We need the moving half of a tool-free drive holder. It carries two pins, 2.2 thick and 2.9 long with tails for 1.4 holes, into the left side holes of a 2.5 inch drive.

From the drive's connector end (x), the tray's middle (y, right positive) and the drive's base (z): the pins sit at x 14 and 90.6, z 3, and the drive's side is at y -18.95. Above lies a fixed steel deck, z 15.3 to 16.06, from y -23.6 to the right, notched between x 38.5 and 64.5. From its left edge a wall, y -24.36 to -23.6, rises past z 22.9; it is open from x 35.5 to 67.5 up to z 18.7. A 3 mm rod runs at y -29.5, z 15.7 between fixed ears at x 4.8 and 100, with another ear at x 70.5 to 71.3. A torsion spring on the rod presses the part toward the drive with 155 N mm; its leg comes down at x 19.5.

One finger, 15 N at most, must draw the pins clear. Shut, it must hold 60 N pushed on the middle of the drive. Stay between z 0 and 22.9. Yearly need: 200,000.

Where it turns matters most. About the rod, 10.55 mm from the drive, 155 N mm would hold only 2 × 155 / 10.55 = 29.4 N. So it turns about y -22, 3 mm from the drive. When the finger lifts the tab, shoulders on the ears rock against the deck's underside there. Slots in the ears, 5.9 by 3.25, ride on the rod and stop the swing at 0 and 22 degrees. That moves the pins 4.8 mm.

A hanger goes up through the deck's notch, and its two lugs stand 0.25 above the deck. The rod carries the drive's own weight; a push of over 29.4 N lands the lugs on the deck, also at y -22, and they take it: there the spring holds 2 × 155 / 3.05 = 102 N. By then the pins have drawn back 0.4 mm of the 2.65 that they reach into the drive. The finger tab is 26 wide and about 19 mm from the fulcrum, so it moves from 8 N.

It is 304 stainless, 0.76 thick, from a progressive die, and tumbled because a finger presses on it. The bend is cut away under each pin hole, which lies only 3 mm above the base. Two lanced tongues stand 0.1 into the drive's side and press it against the far wall.

The part in CadQuery (millimetres):

```python
"""Retainer."""

from math import atan2, cos, degrees, dist, radians, sin, tan
import cadquery as cq

BIG_WIDTH = 101.6
SMALL_WIDTH, SMALL_HEIGHT, PIN_X, PIN_Z = 69.85, 15, (14, 90.6), 3  # SFF-8201, 2.5 inch drive
INNER = BIG_WIDTH / 2 + 0.1
BT = 0.76
BRACKET_X = (4, 148.5)
DECK = SMALL_HEIGHT + 0.3
STEP_Y = -23.6
EAR_X = (70.5, 100)
RT = 0.76
ROD_Y = -29.5
ROD_Z = 15.7
ROD_D = 3
ROD_HOLE = ROD_D + 0.25
RETAINER_X = (BRACKET_X[0] + BT + 0.25, EAR_X[1] - 0.25)
RETAINER_FACE = INNER - SMALL_WIDTH - 0.25
RETAINER_TOP, RETAINER_EDGE = 13, -25.2
FULCRUM, RETAINER_SWING = (-22, DECK), 22  # it rocks on the deck, nearly over its pins, so that the drive's weight doesn't open it
TAB_X = (38.5, 64.5)  # the finger tab, and the notch in the deck
HANGER_LUG = 2.5
HANGER_Z = (DECK + BT + 0.25, 18.4)
PIN_HOLE = 1.4
RETAINER_SPRING_X = 19.5


def polar(centre, radius, angle):
    return centre[0] + radius * cos(radians(angle)), centre[1] + radius * sin(radians(angle))


def turned(point, pivot, angle):
    u, v = point[0] - pivot[0], point[1] - pivot[1]
    c, s = cos(radians(angle)), sin(radians(angle))
    return pivot[0] + u * c - v * s, pivot[1] + u * s + v * c


def span(u0, u1, v0, v1, radius):
    """A rounded rectangle between two pairs of coordinates."""
    return (
        cq.Sketch()
        .push([((u0 + u1) / 2, (v0 + v1) / 2)])
        .rect(abs(u1 - u0), abs(v1 - v0))
        .reset()
        .vertices()
        .fillet(radius)
    )


def strip(workplane, middle, thickness):
    """The section of a strip that is bent about its middle line; the inside radii are one thickness."""
    section = workplane
    for path in (middle, middle[::-1]):  # up one side and back down the other
        points = [cq.Vector(*p) for p in path]
        ways = [(b - a).normalized() for a, b in zip(points, points[1:])]
        sides = [cq.Vector(-way.y, way.x) * (thickness / 2) for way in ways]
        here = points[0] + sides[0]
        section = section.moveTo(here.x, here.y) if path is middle else section.lineTo(here.x, here.y)
        for i, point in enumerate(points[1:-1]):
            setback = (thickness + thickness / 2) * tan(ways[i].getAngle(ways[i + 1]) / 2)
            flat = point - ways[i] * setback + sides[i]
            here = point + ways[i + 1] * setback + sides[i + 1]
            section = section.lineTo(flat.x, flat.y).tangentArcPoint((here.x, here.y), relative=False)
        here = points[-1] + sides[-1]
        section = section.lineTo(here.x, here.y)
    return section.close()


def bent_strip(axis, start, end, middle, thickness, corner=0):
    """A bent strip from start to end along an axis; corner rounds the two corners of its far end."""
    workplane = {
        "x": cq.Workplane("YZ", origin=(start, 0, 0)),
        "y": cq.Workplane("XZ", origin=(0, end, 0)),
        "z": cq.Workplane("XY", origin=(0, 0, start)),
    }[axis]
    bent = strip(workplane, middle, thickness).extrude(end - start)
    if corner:
        near, far = (
            cq.selectors.NearestToPointSelector(workplane.plane.toWorldCoords((*middle[-1], along)).toTuple())
            for along in (0, end - start)
        )
        bent = bent.edges(near + far).fillet(corner)
    return bent


def tongue(part, root, middle, width, cut, thickness):
    """A spring tongue lanced from a stainless wall of the part. It runs along x of the plane root and stands out along its y."""
    half = width / 2 + 1.3 * thickness
    slot = (
        cq.Workplane()
        .box(cut, 2 * thickness, 2 * half, centered=(False, True, True))
        .edges("|Y and >X")
        .fillet(half - 0.3)
    )
    leaf = bent_strip("z", -width / 2, width / 2, middle, thickness, corner=width / 2 - 0.2)
    return (
        part
        .cut(cq.Workplane(obj=slot.val().moved(root.location)))
        .union(cq.Workplane(obj=leaf.val().moved(root.location)))
    )


rear, front = RETAINER_X[0] + 2 * RT, RETAINER_X[1] - 2 * RT
wall, plate, flange, back, knee = RETAINER_FACE - RT / 2, RT / 2, RETAINER_TOP - RT / 2, ROD_Y - 2, (-33.6, RT / 2)
shoulder, pad = RETAINER_FACE - 1.8, polar(knee, 8.5, 150)
inboard, outboard, crest = ROD_Y + 3.6, ROD_Y - 3.7, ROD_Z + 3.5
shut = (ROD_Y, ROD_Z)
opened = turned(shut, FULCRUM, RETAINER_SWING)

retainer = bent_strip("x", rear, front, [(back, plate), (wall, plate), (wall, 10.4)], RT)
for ends in ((rear, TAB_X[0] - 0.5), (TAB_X[1] + 0.5, front)):
    retainer = retainer.union(
        bent_strip("x", *ends, [(wall, 10), (wall, flange), (RETAINER_EDGE, flange)], RT, corner=1)
    )

# notches in the flanges for the spring's leg, the hanger's lugs and the bracket's middle ear
for ends in ((RETAINER_SPRING_X - 0.9, RETAINER_SPRING_X + 0.9), (TAB_X[0] - HANGER_LUG - 1, EAR_X[0] + BT + 0.5)):
    retainer = retainer.cut(
        cq.Workplane("XY", origin=(0, 0, RETAINER_TOP))
        .placeSketch(span(*ends, RETAINER_EDGE - 1, STEP_Y + 0.6, 0.4))
        .extrude(-RT)
    )

# the hanger fills the deck's notch; its two lugs stand 0.25 above the deck, and land on it when the drive is pushed down hard
joggle = [(wall, 10), (wall, 11.4), (FULCRUM[0], 11.4 + wall - FULCRUM[0]), (FULCRUM[0], HANGER_Z[1])]
retainer = retainer.union(bent_strip("x", TAB_X[0] + 0.5, TAB_X[1] - 0.5, joggle, RT))
retainer = retainer.union(
    cq.Workplane("XZ", origin=(0, FULCRUM[0] + RT / 2, 0))
    .placeSketch(span(TAB_X[0] - HANGER_LUG, TAB_X[1] + HANGER_LUG, *HANGER_Z, 0.4))
    .extrude(RT)
)

# finger tab
retainer = retainer.union(
    bent_strip("x", TAB_X[0] - 4.5, TAB_X[1] + 4.5, [(back, plate), knee, polar(knee, 4.5, 150)], RT, corner=2)
)
retainer = retainer.union(
    bent_strip("x", *TAB_X, [polar(knee, 3, 150), pad, polar(pad, 3, 235)], RT, corner=0.8)
)

# ears: the shoulder rocks on the deck, and the rod guides the slot and stops it at both ends
ear_points = [
    (back, 4), (shoulder, 4), (shoulder, DECK), FULCRUM, (inboard, DECK - 1.7),
    (inboard, crest), (outboard, crest), (outboard, 10), (back, 6),
]
ear_radii = (0, 0, 0.4, 1, 0.4, 3, 3, 3, 2)
slot_angle = degrees(atan2(shut[1] - opened[1], shut[0] - opened[0]))
for x, way in ((RETAINER_X[0] + RT / 2, 1), (RETAINER_X[1] - RT / 2, -1)):
    retainer = retainer.union(
        bent_strip("y", back, shoulder, [(x + way * 2, plate), (x, plate), (x, 4)], RT)
    )
    ear = (
        cq.Workplane("YZ", origin=(x - RT / 2, 0, 0))
        .polyline(ear_points)
        .close()
        .moveTo((shut[0] + opened[0]) / 2, (shut[1] + opened[1]) / 2)
        .slot2D(dist(shut, opened) + ROD_D, ROD_HOLE, slot_angle)
        .extrude(RT)
    )
    for point, radius in zip(ear_points, ear_radii):
        if radius:
            ear = ear.edges(cq.selectors.NearestToPointSelector((x, *point))).fillet(radius)
    retainer = retainer.union(ear)

# pin holes, each over a relief in the bend
retainer = retainer.cut(
    cq.Workplane("XZ", origin=(0, RETAINER_FACE, 0))
    .pushPoints([(x, PIN_Z) for x in PIN_X])
    .circle(PIN_HOLE / 2)
    .extrude(RT)
)
for x in PIN_X:
    retainer = retainer.cut(
        cq.Workplane("XY")
        .placeSketch(span(x - 3.6, x + 3.6, RETAINER_FACE - 2.6, RETAINER_FACE + 3, 1.2))
        .extrude(2 * RT)
    )

# tongues stand 0.1 into the drive's side, and press it against the far wall
for x, way in ((TAB_X[0] - 2, -1), (TAB_X[1] + 2, 1)):
    root = cq.Plane(origin=(x, wall, 6.3), xDir=(way, 0, 0), normal=(0, 0, way))
    retainer = tongue(retainer, root, [(0, 0), (1, 0), (12.6, 0.35)], 3.2, 13.7, RT)

result = retainer
```
